A small oil cylinder with an 8 mm bore opens the hood of a model sweeper, and this rod joins its piston to the eye outside. Measured from the piston's outer face, the eye's shoulder is 22.4 mm away; the piston is 4.5 mm long and tapped M3 right through, the eye is tapped M3 for 4 mm, and between them the rod slides 11 mm through a gland with a 4.0 mm bore and a nitrile O-ring of 4 × 1 mm. At 3 MPa it pushes with 151 N and pulls with 113 N, its outer part is dusted with sand, and 200 are needed a year.

The O-ring decides the surface: a scratched or rusty rod would wear it and leak. The rod is turned from stainless steel and its shank is ground to 3.96 mm, which leaves 0.04 mm in the gland.

Both ends are M3 and stop at a shoulder, so the 22.4 mm between piston and eye is set by turning and not by how far someone screws them on. Each thread ends in a 2.3 mm relief groove, which lets the mating piece seat fully. That groove is the weakest place: 113 N over 4.15 mm² is 27 MPa, which is little for this steel. The push of 151 N goes through the shoulders.

The shank's ends are chamfered so that they enter the O-ring without cutting it. The whole rod is 30.4 mm long.

The model, in CadQuery:

```python
"""Hood rod. z counts toward the eye from the piston's inner face, so the piston's outer face is at z = 4.5."""

import cadquery as cq

EDGE = 0.3
RELIEF_GROOVE = 0.9
HOOD_RAM = (8, 11, 42.4)
ROD_D = 4
RAM_BASE = 8
PISTON = 4.5
EYE_SHANK = 7.5
ROD_THREAD = 4


def section(*corners):
    """The half section (radius, z) of a round piece."""
    return cq.Workplane("XZ").polyline(corners).close()


def rod_length(ram):
    return ram[2] - RAM_BASE - EYE_SHANK + ROD_THREAD


ram = HOOD_RAM

r, start, end = ROD_D / 2 - 0.02, PISTON - ROD_THREAD, rod_length(ram)
one = [
    (0, 0),
    (1.2, 0),
    (1.5, EDGE),
    (1.5, ROD_THREAD - RELIEF_GROOVE),
    (1.15, ROD_THREAD - RELIEF_GROOVE),
    (1.15, ROD_THREAD),
    (r - 0.2, ROD_THREAD),
    (r, ROD_THREAD + 0.4),
]

result = section(
    *[(x, start + z) for x, z in one],
    *[(x, end - z) for x, z in one[::-1]],
).revolve(360, (0, 0, 0), (0, 1, 0))
```
